A 6.2 mm round cable leaves a plastic box on an actuator and must neither kink at the wall nor pull out under 30 N. The cable's axis lies 5.5 mm above the floor; the wall is 1.2 mm thick, leans inward by 2 degrees over 9 mm of height, and has a notch open at the bottom, 7.7 mm wide with a round top about the cable's axis. The box drops over the finished cable from above, in dry air at 0 to 40 C. Inside the wall there is about 2 mm of length before the wires spread, and outside up to 15 mm; 5,000 cables are made a year.

The relief is TPU injected straight onto the jacket, so pull passes through the whole sleeve: 30 N over pi x 6.2 x 14.65 mm is about 0.1 MPa.

Its neck has the notch's arched shape but is 8 mm wide, so the box squeezes it by 0.3 mm as it drops on. It is 1.55 mm long, because a 1.2 mm wall leaning 2 degrees takes up about 1.5 mm. Legs with 1 degree of draft run down to the floor and close the notch.

A flange 9.6 mm wide and 1.6 mm thick lies inside the wall and overlaps it by about 0.9 mm a side, which stops a pull.

Outside, the sleeve runs 11.5 mm and tapers from 9.4 to 8.8 mm. Four grooves 0.5 mm deep make it more flexible, so the cable bends over a length and not at the wall.

CAD program (CadQuery, mm):

```python
"""Strain relief. Moulded onto the cable's jacket. Its ribbed sleeve starts at z = 0; the box's wall squeezes the neck, and the flange behind it takes a pull. The cable's axis is z, and the floor is at y = -5.5."""

import math
import cadquery as cq

CHANNEL_DEPTH = 0.5
DRAFT = 1
CABLE_D, CABLE_H = 6.2, 5  # CABLE_H is the axis's height above the actuator's top face; the floor lies CHANNEL_DEPTH below that face
RELIEF_LEN = 11.5
RELIEF_D = 9.4
RELIEF_END_D = 8.8
RELIEF_EDGE = 0.7
RIBS, RIB_PITCH, RIB_GAP, RIB_DEPTH = 4, 2.1, 0.7, 0.5
NECK_D = 8
NECK_LEN = 1.55
FLANGE_W = 9.6
FLANGE_T = 1.6

foot = -CABLE_H - CHANNEL_DEPTH

# Tapered sleeve, with its end chamfered along the slope
lean = math.atan((RELIEF_D - RELIEF_END_D) / 2 / RELIEF_LEN)
relief = (
    cq.Workplane("XZ")
    .polyline([
        (0, 0),
        (RELIEF_D / 2, 0),
        (RELIEF_END_D / 2 + RELIEF_EDGE * math.sin(lean), RELIEF_LEN - RELIEF_EDGE * math.cos(lean)),
        (RELIEF_END_D / 2 - RELIEF_EDGE, RELIEF_LEN),
        (0, RELIEF_LEN),
    ])
    .close()
    .revolve(360, (0, 0), (0, 1))
)

# Gaps between the ribs
for k in range(1, RIBS + 1):
    root = RELIEF_D - (RELIEF_D - RELIEF_END_D) * k * RIB_PITCH / RELIEF_LEN - 2 * RIB_DEPTH
    gap = (
        cq.Workplane("XY", origin=(0, 0, k * RIB_PITCH - RIB_GAP))
        .circle((RELIEF_D + 1) / 2)
        .circle(root / 2)
        .extrude(RIB_GAP)
    )
    relief = relief.cut(gap)

# Neck: a half circle about the cable's axis, on drafted legs down to foot
splay = -foot * math.tan(math.radians(DRAFT))
neck = (
    cq.Workplane("XY")
    .moveTo(NECK_D / 2, 0)
    .threePointArc((0, NECK_D / 2), (-NECK_D / 2, 0))
    .lineTo(-NECK_D / 2 - splay, foot)
    .lineTo(NECK_D / 2 + splay, foot)
    .close()
    .extrude(-NECK_LEN)
)

flange = (
    cq.Workplane("XY", origin=(0, foot, -NECK_LEN - FLANGE_T))
    .box(FLANGE_W, NECK_D / 2 - foot - 0.1, FLANGE_T, centered=(True, False, False))
    .edges("|Z")
    .fillet(1)
)

cable = (
    cq.Workplane("XY", origin=(0, 0, -NECK_LEN - FLANGE_T - 1))
    .circle(CABLE_D / 2)
    .extrude(RELIEF_LEN + NECK_LEN + FLANGE_T + 2)
)

result = relief.union(neck).union(flange).cut(cable)
```
